The vertical drive's motor on a pipetting robot needs a cover that also hides the end of a drag chain and the cables between them. Sizes are from the motor's axis and its mounting face. The motor is 42.3 mm square and 40 mm high; it stands on a block 48 mm wide, 112 mm long and 19 mm high whose rear face, 23 mm behind the axis, can take screws. The chain, 24 mm wide and 20 mm high, comes from the front, centred 55 mm to the left and just below the face. Its flat bracket, level with the face, ends 56 mm in front of the axis; two M3 button-head screws hold the chain under it, with their heads on top. Cables for the head leave forward through a bought grommet for a 12 mm hole. The cabinet wall comes within 87 mm at the left, the head within 49 mm at the right, and the chain's lower run lies 91 mm below. It is wiped with 70% ethanol; 300 a year.

One folded sheet can cover motor, chain end and cables without tools of its own. It is laser-cut from 1.52 mm aluminium 5052, bent and powder coated.

The left side and the top are folded from the front wall, and a rear flap from the top. The right side, the underside and the rear beside the flap stay open. The top clears the motor by 2.5 mm, and the left side stands 83 mm from the axis, 4 mm short of the cabinet wall at the end of travel. The lower edge stays 23 mm above the chain's lower run.

A window 28 mm wide in the front wall passes the chain with 2 mm at each side. The chain's bracket reaches 14 mm through it, so the cover is lowered behind the bracket and then pushed forward. It goes on before the cables are drawn in, because the wall runs on below the window. Two M3 screws through the rear flap hold it to the block.

The window's top is 3 mm above the bracket, because the heads of the chain's screws, 1.65 mm high, must pass under it too. They have 1.35 mm to spare; with only 1 mm above the bracket they would foul the wall by 0.65 mm.

The front wall is cut away around the block, and a 12 mm hole takes the grommet. Notches at the corners keep the bends apart.

The model, in FreeCAD:

```python
"""Z motor cover.

Places are in the robot's coordinates, where Z_MOTOR is the motor's axis at its mounting face and the front is at -Y.
The finished cover is moved to its own origin, the middle of its underside.
"""

import math
import FreeCAD as App
import Part
from FreeCAD import Vector

X, Y, Z = Vector(1, 0, 0), Vector(0, 1, 0), Vector(0, 0, 1)


class Block:
    """The room that a piece or feature takes. A piece's origin is the middle of its block's underside."""

    def __init__(self, left, right, front, back, bottom, top):
        self.left, self.right = left, right
        self.front, self.back = front, back
        self.bottom, self.top = bottom, top

    def but(self, **faces):
        same = {"left": self.left, "right": self.right, "front": self.front,
                "back": self.back, "bottom": self.bottom, "top": self.top}
        return Block(**{**same, **faces})

    @property
    def size(self):
        return Vector(self.right - self.left, self.back - self.front, self.top - self.bottom)

    @property
    def middle(self):
        return Vector(self.left, self.front, self.bottom) + self.size * 0.5

    @property
    def at(self):
        return Vector(self.middle.x, self.middle.y, self.bottom)


CLEAR = {3: 3.4, 4: 4.5, 5: 5.5, 6: 6.6, 8: 9}
CHAIN_WIDE = 24
CHAIN_HIGH = 20
SKIN = 1.52
Y_CHAIN_X = -288
COLUMN = Block(-209, -200, 105, 183, 305, 573)
Z_CAP = Block(-257, COLUMN.left, 112, 224, 554, COLUMN.top)
Z_MOTOR = Vector(Z_CAP.middle.x, 201, Z_CAP.top)
HOOD = Block(-316, -207, 131, Z_CAP.back + SKIN, 505, 617)
GROMMET, GROMMET_HOLE = Vector(-226, HOOD.front, 586), 12
Y_LUG = Block(Y_CHAIN_X - CHAIN_WIDE / 2, -235, Z_CAP.front, HOOD.front - 1, Z_CAP.top, Z_CAP.top + SKIN)
HOOD_SCREWS = [Vector(Z_MOTOR.x + x, HOOD.back, Z_CAP.middle.z - 2) for x in (-7, 7)]  # where the heads bear


def solid(block, radius=0):
    """A block, with its edges along Y rounded."""
    size = block.size
    box = Part.makeBox(size.x, size.y, size.z, Vector(block.left, block.front, block.bottom))
    if radius:
        box = box.makeFillet(radius, [e for e in box.Edges if e.BoundBox.YLength > size.y / 2])
    return box


def drill(piece, points, way, d, depth):
    return piece.cut([Part.makeCylinder(d / 2, depth, point, way) for point in points])


def flange(piece, block, wall, edge, gauge, relief=None):
    """Folds the block's wall inward at an edge, as long and as high as the block."""
    outer, relief = 2 * gauge, relief or gauge
    inner = outer - gauge
    along = edge.cross(wall)
    high, deep, long = (abs(block.size.dot(way)) for way in (wall, edge, along))
    origin = block.middle + wall * (high / 2) + edge * (deep / 2)
    place = App.Placement(origin, App.Rotation(edge * -1, wall * -1, along, "ZXY")).toMatrix()

    gaps = [
        Part.makeBox(outer, gauge, long, Vector(0, 0, -long / 2)),
        Part.makeBox(outer + gauge, gauge, relief, Vector(0, 0, -long / 2 - relief)),
        Part.makeBox(outer + gauge, gauge, relief, Vector(0, 0, long / 2)),
    ]

    def point(x, y):
        return Vector(x, y, -long / 2)

    def bend(radius):
        middle = outer - radius * math.sqrt(0.5)
        return Part.Arc(point(outer, outer - radius), point(middle, middle), point(outer - radius, outer)).toShape()

    profile = Part.Wire([
        bend(outer),
        Part.makeLine(point(0, outer), point(0, high)),
        Part.makeLine(point(0, high), point(gauge, high)),
        Part.makeLine(point(gauge, high), point(gauge, outer)),
        bend(inner),
        Part.makeLine(point(outer, gauge), point(outer, 0)),
    ])
    fold = Part.Face(profile).extrude(Vector(0, 0, long))

    piece = piece.cut([gap.transformed(place) for gap in gaps])
    return piece.fuse(fold.transformed(place)).removeSplitter()


notch, inside = 3 * SKIN, HOOD.but(back=HOOD.front + SKIN)
hood = solid(inside)
hood = flange(hood, HOOD.but(top=HOOD.top - notch), Y * -1, X * -1, SKIN, relief=notch)
hood = flange(hood, HOOD.but(left=HOOD.left + notch), Y * -1, Z, SKIN, relief=notch)
hood = flange(hood, HOOD.but(left=Z_CAP.left, bottom=Z_CAP.bottom), Z, Y, SKIN)
hood = hood.cut(solid(inside.but(left=Z_CAP.left - 1, top=Z_CAP.top + 1)))
hood = hood.cut(solid(inside.but(left=Y_LUG.left - 2, right=Y_LUG.left + CHAIN_WIDE + 2, bottom=Y_LUG.bottom - CHAIN_HIGH - 4, top=Y_LUG.top + 3), 2))  # the heads of the chain's screws pass under its top
hood = drill(hood, [GROMMET], Y, GROMMET_HOLE, SKIN)
hood = drill(hood, HOOD_SCREWS, Y * -1, CLEAR[3], 8)

result = hood.removeSplitter().translated(HOOD.at * -1)
Part.show(result)
```
